Behind the covers of a service robot stand two upright steel tubes, 30 mm square, with their centres 40 mm to each side of the middle. This part crosses their rear faces, is fixed to them for good, and holds the front and rear covers at one level. The front cover's M4 threaded inserts meet its front face 70 mm to each side of the middle; their screws are driven from behind. The rear cover's M4 screws come from behind as well, 14 mm to each side, down deep wells where nobody can hold a nut. A guest's push of 50 N on a cover may land on a single screw. Three levels per robot at 100 robots a year make 300 parts.

Two kinds of screw meet here, and both are driven from behind, so a flat bar with two kinds of hole does the job. It is laser-cut from 4 mm S235, which welds to the steel tubes. The holes at 70 mm are 4.5 mm wide and let the front cover's screws pass. Those at 14 mm fall between the tubes and are tapped M4, because no nut can be held there; 4 mm of steel gives more than five turns of thread.

The bar is 160 x 25 mm, which leaves 7.75 mm of metal beyond each outer hole. Those holes overhang the tubes by 15 mm. With 50 N on one of them, the bending stress at the tube is 50 × 15 / 67 = 11 MPa, far below the steel's yield of 235 MPa. The corners are rounded to 5 mm.

CAD program (FreeCAD, mm):

```python
"""Cross bar."""

import FreeCAD as App
import Part
from FreeCAD import Vector

SIDES = (1, -1)  # left, right
CLEAR = {2.2: 2.7, 2.9: 3.4, 3: 3.4, 4: 4.5, 5: 5.5, 6: 6.6, 8: 9}  # clearance hole by screw
PLATE_T = 4
BAR_L, BAR_H, BAR_FRONT_X, BAR_REAR_X = 160, 25, 70, 14


def punch(plate, spots, d, t):
    """Round holes through the plate in hand."""
    return plate.cut([Part.makeCylinder(d / 2, t + 2, Vector(x, y, -1)) for x, y in spots])


def drilled_plate(w, h, t, *holes):
    """A plate with round corners; holes are pairs of spots and diameter."""
    plate = Part.makeBox(w, h, t, Vector(-w / 2, -h / 2, 0))
    corners = [e for e in plate.Edges if e.BoundBox.ZLength > t / 2]
    plate = plate.makeFillet(5, corners)
    for spots, d in holes:
        plate = punch(plate, spots, d, t)
    return plate


result = drilled_plate(BAR_L, BAR_H, PLATE_T, ([(s * BAR_FRONT_X, 0) for s in SIDES], CLEAR[4]), ([(s * BAR_REAR_X, 0) for s in SIDES], 4))
Part.show(result)
```
